- On a surface grinder, a feed link rises from the gearbox, through the base's deck, into the feed box above. This part surrounds the link, so that coolant lying on the deck cannot run down into the gearbox.
- Datum: the deck, and the upright axis of its opening. The opening is 64 mm across, with a recess 70.5 mm across and 5 mm deep at its top.
- The underside of the feed box is 180 mm above the deck.
- The column's face stands 50 mm behind the axis.
- The link is lowered in from above after this part is in place. On its way, the lower bush reaches 30.8 mm from the axis.
- It carries no load and does not move. Coolant splashes it.
- 60 a year.

A plain piece of round steel tube does this job. It is sawn to length and painted against the coolant; a cast or folded duct would only add work.

The 70 mm outside drops into the 70.5 mm recess with room for a film of sealant, which closes the joint at deck level. The length is 183 mm: 5 mm in the recess and 178 mm above the deck, which leaves 2 mm of play under the feed box. The box is pushed on last, from the front, at a height that its dowels fix. A tube of 185 mm would fill the space exactly, and if it were sawn a shade long, or lifted by the sealant under it, it would keep the box from going on. The 2 mm gap lies 178 mm above the deck, out of reach of the coolant lying there.

The wall is 3 mm, so the bore is 64 mm and continues the opening below without a step. The link decides how thick the wall may be. Its bush passes 30.8 mm from the axis, which leaves 1.2 mm. With a 5 mm wall the bore would be 60 mm, and the link could not be lowered through it.

The model, in OpenSCAD:

```openscad
// Link tube. Heights count from the sole of the base; the deck is at BASE_H.

$fn = 192;

BASE_H = 825;
FEED_Z = [1005, 1372];
PLAY = 2;  // under the feed box, which is pushed on from the front
eps = 0.01;

// Cylinder along z, from start to end.
module boss(start, end, d) {
    translate([0, 0, start])
        cylinder(d = d, h = end - start);
}

module bore(start, end, d) {
    boss(start - eps, end + eps, d);
}

difference() {
    boss(BASE_H - 5, FEED_Z[0] - PLAY, 70);
    bore(BASE_H - 5, FEED_Z[0] - PLAY, 64);
}
```
